A motorised camera needs a floor that ties its works to a tripod or ceiling bracket. Measured from the pan axis (x sideways, y to the rear), it takes two self-clinching 1/4-20 nuts with 9.5 mm shanks at (0, 0) and (−25, 0), lets a 5 mm locating pin in at (0, −14), and is held by M3 screws to four posts at (±32, ±32) and to the socket panel at (±30, 47.5), whose foot lies on it from y = 43; the main board stands on five clinched standoffs with 4.2 mm shanks at (−23, −43), (49, −43), (49, 30), (−48, 30) and (16, 7). It must stay within x ±60 and y −50 to 56, ground the boards, spread 2 W from a chip at (0, −24), and pass on 6.6 N m from a hand on the head. We need 20,000 a year, for indoor use.

Everything here is a hole pattern in one plane, so a flat blank does the job: 1.2 mm galvanised steel, pierced and blanked in one tool. Steel suits the clinched nuts and standoffs, which need a ductile sheet to flow into their undercuts. It also conducts to ground and spreads the chip's heat. Coated strip needs no plating afterwards.

The 6.6 N m reaches the plate as push and pull at the posts. At worst it acts across their diagonal of 90.5 mm: 6.6/0.0905 = 73 N on each of two posts, which one M3 screw carries easily. Bending round the tripod nuts at that load is still to be tested.

The outline is 108 x 102 mm with 4 mm corners. It leaves 5 mm from the outermost standoff's centre to the edges, and ends at y = 54, so that 11 mm of the panel's foot is supported. Screw holes are 3.4 mm. The pin's hole is 5.2 mm, and the clinch holes match their shanks.

The part in build123d (millimetres):

```python
"""Bottom plate."""

from build123d import *

CLEAR_D = 3.4
PLATE_T = 1.2
PLATE_X, PLATE_Y = 54, (-48, 54)
TRIPOD_AT = [(0, 0), (-25, 0)]  # the second socket takes a bracket's second screw or a safety wire's eye
TRIPOD_PIN, TRIPOD_PIN_D = (0, -14), 5.2  # ISO 1222: a locating pin of 5, 14 before the screw
POST_AT = [(x * 32, y * 32) for x in (-1, 1) for y in (-1, 1)]
TRIPOD_SHANK = 9.5
PANEL_SCREWS = [(-30, 47.5), (30, 47.5)]
STANDOFF_D = 4.2
BOARD_SCREWS = [(-23, -43), (49, -43), (49, 30), (-48, 30), (16, 7)]

with BuildPart() as plate:
    with BuildSketch():
        with Locations((0, sum(PLATE_Y) / 2)):
            RectangleRounded(2 * PLATE_X, PLATE_Y[1] - PLATE_Y[0], 4)
        with Locations(*TRIPOD_AT):
            Circle(TRIPOD_SHANK / 2, mode=Mode.SUBTRACT)
        with Locations(TRIPOD_PIN):
            Circle(TRIPOD_PIN_D / 2, mode=Mode.SUBTRACT)
        with Locations(*POST_AT, *PANEL_SCREWS):
            Circle(CLEAR_D / 2, mode=Mode.SUBTRACT)
        with Locations(*BOARD_SCREWS):
            Circle(STANDOFF_D / 2, mode=Mode.SUBTRACT)
    extrude(amount=PLATE_T)

result = plate.part
```
